- Closes the battery opening on top of a forearm prosthesis socket.
- Datum: the wrist's bending axis; x toward the fingers, z up.
- Socket outside, ovals of exponent 2.3, as x: half width/underside/top: −230: 38/−33/43.5; −210: 38/−36.5/45; −190: 37.5/−42/45.5; −170: 37/−45/45; −150: 36.5/−45/43.5; −130: 36/−44.5/42; −110: 35/−44/40; −90: 33.5/−39/35.5; −70: 31/−32/31.
- Opening: x −200 to −94, everything above z 21.5. The battery stays inside the socket's outline.
- M4 threads flush with the socket, on both sides, at x/z −207/21, −158/15 and −86/22.
- A strap loop stands on top from x −229 to −211.
- Rain, sleeves, knocks; opened for battery changes.
- 300 a year, each to its own wearer's scan.

Every cover has a different shape, so a mould would serve one wearer. It is sintered in PA12 from the same scan data as the socket, then lacquered.

The inside follows the socket with a 0.1 mm gap, and the sides are 2 mm thick. The crown swells to about 2.6 mm near x −190 and thins to about 1 mm at both ends, so that a sleeve meets only a low step.

The edge laps the opening by at least 7 mm all round. That sheds rain but does not seal. The rear edge slants forward as it rises and stays over 1 mm clear of the strap loop.

At each of the six screws a pad fills the gap down to the socket, so tightening does not bend the wall. An 8.4 mm seat is cut flat 1.4 mm above the socket, for a button head of 7.6 mm; the holes are 4.5 mm.

The model, in CadQuery:

```python
"""Top cover. Sintered like the socket"""

import math
import cadquery as cq


def sin(degrees):
    return math.sin(math.radians(degrees))


def cos(degrees):
    return math.cos(math.radians(degrees))


SLIDE = 0.1
CLEAR = {2: 2.2, 2.5: 2.7, 3: 3.2, 4: 4.5}
COVER_WALL = 2
FULLNESS = 2.3
SOCKET_ROWS = [(-290, 38, -24, 36), (-270, 38, -27, 40), (-250, 38, -29, 42), (-230, 38, -33, 43.5), (-210, 38, -36.5, 45), (-190, 37.5, -42, 45.5), (-170, 37, -45, 45),
               (-150, 36.5, -45, 43.5), (-130, 36, -44.5, 42), (-110, 35, -44, 40), (-90, 33.5, -39, 35.5), (-70, 31, -32, 31), (-48, 27, -25.5, 24.5)]
COVER_EDGE = [(-206, 60), (-216, 15), (-158, 8), (-78, 16), (-78, 60)], (0, 7, 100, 7, 0)
COVER_SWELL = {-230: -3.5, -210: -1, -190: 0.6, -170: 0.3, -90: -0.4, -70: -1.5}  # its crown runs out toward both ends
COVER_SCREWS = [(-207, 21), (-158, 15), (-86, 22)]  # x, z
SPOT_FACE = 8.4
COVER_SEAT = 1.4


def oval_loft(rows, grow=0.0):
    """A smooth body along x through full ovals (x, half width, underside, top), grown all round."""
    full = lambda v: math.copysign(abs(round(v, 9)) ** (2 / FULLNESS), v)
    steps = [k + (0, 0.1, 0, -0.1)[k % 4] for k in range(17)]
    wires = []
    for x, half, low, high in rows:
        points = [
            cq.Vector(
                x,
                (half + grow) * full(sin(22.5 * k)),
                (low + high) / 2 - ((high - low) / 2 + grow) * full(cos(22.5 * k)),
            )
            for k in range(16)
        ]
        wires.append(cq.Wire.assembleEdges([cq.Edge.makeSpline(points, periodic=True, parameters=steps)]))
    return cq.Workplane(obj=cq.Solid.makeLoft(wires))


socket = oval_loft(SOCKET_ROWS)


def on_socket(x, z, side=-1):
    """The plane that touches the socket where a line from the side first meets it; z points out."""
    line = cq.Edge.makeLine(cq.Vector(x, 80 * side, z), cq.Vector(x, 0, z))
    inside = line.intersect(socket.val())
    point = max((v.Center() for v in inside.Vertices()), key=lambda c: c.y * side)
    normal = socket.faces("%BSPLINE").val().normalAt(point)
    return cq.Plane(point, cq.Vector(1, 0, 0) - normal * normal.x, normal)


def both_sides(places):
    return [on_socket(x, z, side) for side in (-1, 1) for x, z in places]


def rod(d, z0, z1, plane):
    """A round boss along the z of a place."""
    return cq.Workplane(plane).workplane(offset=z0).circle(d / 2).extrude(z1 - z0)


points, radii = COVER_EDGE
edge = cq.Workplane("XZ").polyline(points).close().extrude(60, both=True)
for (x, z), r in zip(points, radii):
    if r:
        edge = edge.edges(cq.selectors.NearestToPointSelector((x, 0, z))).fillet(r)

cover = (
    oval_loft([(x, half, low, high + COVER_SWELL.get(x, 0)) for x, half, low, high in SOCKET_ROWS], COVER_WALL + SLIDE)
    .intersect(edge)
    .cut(oval_loft(SOCKET_ROWS, SLIDE))
)
for plane in both_sides(COVER_SCREWS):
    cover = (
        cover.union(rod(SPOT_FACE - 1, 0, 1, plane))
        .cut(rod(CLEAR[4], -2, 4, plane))
        .cut(rod(SPOT_FACE, COVER_SEAT, 4, plane))
    )

result = cover
```
